A travelling gantry finds each of its stations with an inductive switch that looks straight down and reacts to steel within 15 mm. Design the mark on the concrete floor that it detects. The switch's round face is 30 mm across and passes 84 mm above the floor in a straight line. It may wander 10 mm to either side, and it must see the mark for at least 80 mm of travel. The floor is wet and there are acid fumes; the only load is a careless boot. 120 are needed a year.

The mark needs a steel surface a little under 84 mm high, and a foot to hold it down. A 76.2 × 38.1 mm channel with 5 mm walls, stood on edge, gives both: the upper leg is the target and the lower one the foot. That leaves an 8 mm gap, about half the switch's range.

The upper leg is 38 mm wide. With the switch 10 mm off line, only 6 mm of its 30 mm face hangs over the edge. A length of 100 mm covers the 80 mm of travel with some to spare.

Each flag is one saw cut from S235 channel. Two 9 mm holes in the lower leg take M8 floor anchors. They lie toward the open side, 23 mm from the channel's back. Dark grey paint protects the steel.

The part in build123d (millimetres):

```python
"""Flag. It is drawn on its side: z runs along the travel, the floor lies at x = 38.1, and up is -x."""

from build123d import *

THICK = 5
CLEAR = {3: 3.4, 4: 4.5, 5: 5.5, 6: 6.6, 8: 9, 10: 11, 12: 13.5, 16: 17.5, 20: 22}  # ISO 273 medium
FLAG_L = 100
FLAG_H = 76.2
FLAG_W = 38.1
UP = (0, 0, 1)
RIGHT = (1, 0, 0)


def at(x, y, z, axis=UP, spin=0):
    """A place whose z is the axis; where that lies level, y points up before the spin."""
    across = Vector(UP).cross(Vector(axis))
    return Location(Plane((x, y, z), x_dir=across if across.length else RIGHT, z_dir=axis)) * Rot(0, 0, spin)


def channel(width, height, wall, length):
    """Its back lies on y = 0, its legs point to +y."""
    with BuildPart() as bar:
        with BuildSketch():
            Rectangle(width, height, align=(Align.CENTER, Align.MIN))
            with Locations((0, wall)):
                Rectangle(width - 2 * wall, height, align=(Align.CENTER, Align.MIN), mode=Mode.SUBTRACT)
        extrude(amount=length)
    return bar.part


length = FLAG_L

with BuildPart() as flag:
    add(channel(FLAG_H, FLAG_W, THICK, length))
    with Locations(*[at(FLAG_H / 2, FLAG_W * 0.6, length * f, RIGHT) for f in (0.25, 0.75)]):
        Hole(CLEAR[8] / 2, THICK + 1)  # floor anchors

result = flag.part
```
